This housing tilts in a dividing head's base and carries its spindle and worm drive. Datum: tilt axis crossing spindle axis; x rearward, z up, crank at +y.
- Base: cradle 114 wide, radius 82.5, with a groove for a dovetail rib: radius 92, 84 wide there, 20° flanks. Wedges press the +y flank, 17 kN each. Tilt −10° to 90°, read to 1°.
- Front bearing holder: 85 mm register, x = −36 to −18; three M5 on 97.
- Spindle journal 32, x = 46 to 70; 47 mm thrust bearing behind.
- Worm wheel: 63 across, at x = 0. Worm: 33 across, along y at z = −45.
- Worm hub: 42 mm, from +y to y = 22, at x 3.5, z −47; M6 bolt 28 mm behind. End plug: M18 × 1.5, from −y.
- Lock ring: seat x = 47; M8 at y ±11.8, z −25.4; reaches radius 41.3.
- Index pin: 10 mm, z = 62. Levers from −y, 15 mm: x −9, z 72.3; x 40, z 32.
- Cut: 1,000 N at x = −194.
- Oiled each shift; 600 yearly.

The housing needs stiffness, a closed gear room and many bores in line, so it is sand-cast iron with a core. Its outside is turned about the tilt axis, which makes drum and dovetail rib true to each other. A 2 mm fillet relieves the rib's root.

The cored room is 92 mm across. It clears the lock ring's 41.3 mm reach and leaves 11 mm side walls. A second, boxed room below holds the worm.

The spindle runs directly in the iron at the rear, over 23 mm. The cut loads that journal with about 1.8 kN, or 1,800 / (32 × 23) = 2.4 MPa, which suits oiled iron at hand speed.

Oil reaches the journal through a 4 mm way. A cast spout, drilled through, drips onto the wheel, and a drain under the worm leads oil and coolant down into the cradle's groove. The tilt scale is cut into the +y face, one tick a degree.

The part in CadQuery (millimetres):

```python
"""Body."""

from math import cos, radians, sin, tan
import cadquery as cq


def polar(r, angle):
    return r * cos(radians(angle)), r * sin(radians(angle))


def ring_of(count, circle, z, start=0):
    return [(*polar(circle / 2, start + 360 * k / count), z) for k in range(count)]


WIDTH = 114
SIDE = WIDTH / 2
FACE, SHOULDER_R, RIM_R = -36, 82.5, 92
DOVETAIL_Y, DOVETAIL_ANGLE = 42, 20
DOVETAIL_FILLET = 2  # root of the dovetail
CAVITY_D, CAVITY_FRONT, CAVITY_REAR = 92, -22, 52
THRUST_X, THRUST_RECESS = 70, 51
OILER_X, OILER_D, OILER_FIT, OIL_WAY, CENTRE_D, CENTRE_DEPTH = 62, 6, 5.98, 4, 5, 6
DRIP_D, DRIP_Y, DRIP_Z = 10, 15, 42  # a cast spout drips oil onto the worm wheel
SCALE_ZERO, TILT = -10, (-10, 90)  # tilt scale on the crank side
SCALE_R = 81
SCALE_DEPTH = 0.25
POINTER_LEAN = 13
HOLDER_FIT = 85
HOLDER_PCD = 97
HOLDER_HOLES = [(FACE, y, -down) for down, y, _ in ring_of(3, HOLDER_PCD, 0)]
JOURNAL_D = 32
PIN_Z = 62
PIN_D = 10
PIN_END = 6
RACK_M = 1
RACK_TEETH = 12
RACK_SHIFT = 0.3
RACK_LINE = PIN_D / 2 - RACK_M
LEVER_X, LEVER_Z = -9, PIN_Z + RACK_LINE + RACK_M * (RACK_TEETH / 2 + RACK_SHIFT)
LEVER_BORE, LEVER_DEPTH = 15, SIDE + 8
PAD_Y = -20
PAD_THREAD = 9
LOCK_X, LOCK_Z = 40, 32
LOCK_BORE = 15
RING_T = 14
LUG_W = 26
LUG_SEAT = LUG_W / 2 - 1
RING_SEAT = LOCK_X + RING_T / 2
RING_BOSS = 74
RING_SCREWS = [polar(28, angle) for angle in (-115, -65)]
WORM_M = 1.5
WHEEL_TEETH = 40
WORM_PD = 30
WORM_Z = -(WORM_M * WHEEL_TEETH + WORM_PD) / 2
THROW = 4
SWING = 30
HUB_X, HUB_Z = THROW * cos(radians(SWING)), WORM_Z - THROW * sin(radians(SWING))
HUB_FIT = 42
HUB_IN = 22
HUB_SLOT_R = 28
HUB_BOLT = 6
PLUG_D = 22
PLUG_HEAD = 14
PLUG_THREAD = 18
PLUG_SCREW_Y = -50
PLUG_MOUTH_D = 7.5
PLUG_MOUTH_L = 13
COARSE = {4: 0.7, 5: 0.8, 6: 1, 8: 1.25, 10: 1.5, 12: 1.75}
TAP_DEPTH = {4: 9, 5: 11, 6: 12, 8: 16}
EDGE = 0.5
FRONT = (-1, 0, 0)
REAR = (1, 0, 0)
NEAR = (0, -1, 0)
FAR = (0, 1, 0)
DOWN = (0, 0, -1)
POINTER_X, POINTER_Z = polar(RIM_R, 90 + POINTER_LEAN)
POINTER_SEAT = (POINTER_X, 0, POINTER_Z)


def facing(part, way, *points):
    """Points on the part, on a workplane that looks the given way."""
    plane = cq.Plane(points[0], normal=way)
    spots = [plane.toLocalCoords(cq.Vector(*point)).toTuple() for point in points]
    return part.copyWorkplane(cq.Workplane(plane)).pushPoints(spots)


def tapped(spots, size):
    """A blind coarse thread, drilled three pitches deeper."""
    return spots.cboreHole(size - COARSE[size], size, TAP_DEPTH[size],
                           TAP_DEPTH[size] + 3 * COARSE[size])


def chamfered_hole(spots, d, depth=None, edge=EDGE):
    return spots.cskHole(d, d + 2 * edge, 90, depth)


def oiler_seat(spots, depth):
    return spots.cboreHole(OIL_WAY, OILER_FIT, OILER_D + 1, depth)


def tick_length(degree):
    return 5 if degree % 10 == 0 else 4 if degree % 5 == 0 else 2.5


def flank_y(r):
    """Half the width of the dovetail at a radius."""
    return DOVETAIL_Y - (RIM_R - r) * tan(radians(DOVETAIL_ANGLE))


def cavity():
    """The cored room for wheel, lock ring and worm."""
    room = (
        cq.Workplane("YZ", origin=(CAVITY_FRONT, 0, 0))
        .circle(CAVITY_D / 2)
        .extrude(CAVITY_REAR - CAVITY_FRONT)
        .faces(">X").workplane()
        .circle(RING_BOSS / 2)
        .cutBlind(RING_SEAT - CAVITY_REAR)
        .edges("<X or >X").fillet(3)
    )
    worm_room = cq.Workplane(origin=(3, 0, WORM_Z)).box(48, 52, 54).edges().fillet(6)
    spout = (
        cq.Workplane("XZ", origin=(0, DRIP_Y, DRIP_Z))
        .circle(DRIP_D / 2)
        .extrude(-CAVITY_D / 2)
    )
    return room.union(worm_room).cut(spout)


half = [(RIM_R, DOVETAIL_Y), (SHOULDER_R, flank_y(SHOULDER_R)), (SHOULDER_R, SIDE - 1),
        (SHOULDER_R - 1, SIDE), (0, SIDE)]
section = (
    cq.Sketch()
    .polygon(half + [(x, -y) for x, y in reversed(half)] + half[:1])
    .vertices(cq.selectors.BoxSelector((SHOULDER_R - 1, -DOVETAIL_Y, -1),
                                       (SHOULDER_R + 1, DOVETAIL_Y, 1)))
    .fillet(DOVETAIL_FILLET)
    .reset()
    .vertices(">X")
    .chamfer(EDGE)
    .reset()
)
body = (
    cq.Workplane()
    .placeSketch(section)
    .revolve(360, (0, 0, 0), (0, 1, 0))
    .intersect(cq.Workplane("YZ", origin=(FACE, 0, 0))
               .rect(3 * RIM_R, 3 * RIM_R).extrude(2 * RIM_R))
    .faces("<X").edges().chamfer(EDGE)
    .cut(cavity())
)

# spindle seats
body = facing(body, FRONT, (FACE, 0, 0)).cboreHole(JOURNAL_D, HOLDER_FIT, 20)
body = facing(body, REAR, (RIM_R, 0, 0)).hole(THRUST_RECESS, RIM_R - THRUST_X)
body = body.edges(
    cq.selectors.BoxSelector((RIM_R - 5, -THRUST_RECESS / 2, -THRUST_RECESS / 2),
                             (RIM_R + 1, THRUST_RECESS / 2, THRUST_RECESS / 2))
).chamfer(EDGE)

body = tapped(facing(body, FRONT, *HOLDER_HOLES), 5)
body = tapped(facing(body, FRONT, *[(RING_SEAT, y, z) for y, z in RING_SCREWS]), 8)
body = chamfered_hole(facing(body, FRONT, (FACE, 0, PIN_Z)), PIN_D, PIN_END - FACE)
# friction pad of the pin lever
body = facing(body, FRONT, (FACE, PAD_Y, LEVER_Z)).cboreHole(5, 6, PAD_THREAD, LEVER_X - FACE)
plug_screw = (FACE, PLUG_SCREW_Y, WORM_Z)
body = chamfered_hole(facing(body, FRONT, plug_screw), PLUG_MOUTH_D, PLUG_MOUTH_L)
body = facing(body, FRONT, plug_screw).hole(6, -FACE)
# drains spent oil and coolant
body = facing(body, DOWN, (0, 0, -RIM_R)).hole(OIL_WAY, RIM_R + WORM_Z)
body = facing(body, NEAR, (LEVER_X, -SIDE, LEVER_Z)).hole(LEVER_BORE, LEVER_DEPTH)
body = facing(body, NEAR, (LOCK_X, -SIDE, LOCK_Z)).hole(LOCK_BORE, SIDE - LUG_SEAT)
plug = (0, -SIDE, WORM_Z)
body = chamfered_hole(facing(body, NEAR, plug), PLUG_D + 1, PLUG_HEAD + 2)
body = facing(body, NEAR, plug).hole(PLUG_THREAD, SIDE)
# oil way to the rear journal
body = oiler_seat(facing(body, NEAR, (OILER_X, -SIDE, 0)), SIDE)
# oil way to the worm wheel
body = oiler_seat(facing(body, FAR, (0, SIDE, DRIP_Z)), SIDE - DRIP_Y)
# centre hole on the tilt axis
body = chamfered_hole(facing(body, NEAR, (0, -SIDE, 0)), CENTRE_D, CENTRE_DEPTH, edge=1)
body = facing(body, FAR, (HUB_X, SIDE, HUB_Z)).hole(HUB_FIT, SIDE - HUB_IN + 2)
body = tapped(facing(body, FAR, (HUB_X + HUB_SLOT_R, SIDE, HUB_Z)), HUB_BOLT)
body = tapped(facing(body, POINTER_SEAT, POINTER_SEAT), 4)

# tilt scale
ticks = [
    cq.Workplane("YZ", origin=(SCALE_R, 0, 0))
    .polyline([(SIDE - SCALE_DEPTH, 0), (SIDE, -SCALE_DEPTH), (SIDE, SCALE_DEPTH)])
    .close()
    .extrude(-tick_length(tilt))
    .rotate((0, 0, 0), (0, 1, 0), -SCALE_ZERO - tilt)
    .val()
    for tilt in range(TILT[0], TILT[1] + 1)
]
body = body.cut(cq.Compound.makeCompound(ticks))

result = body
```
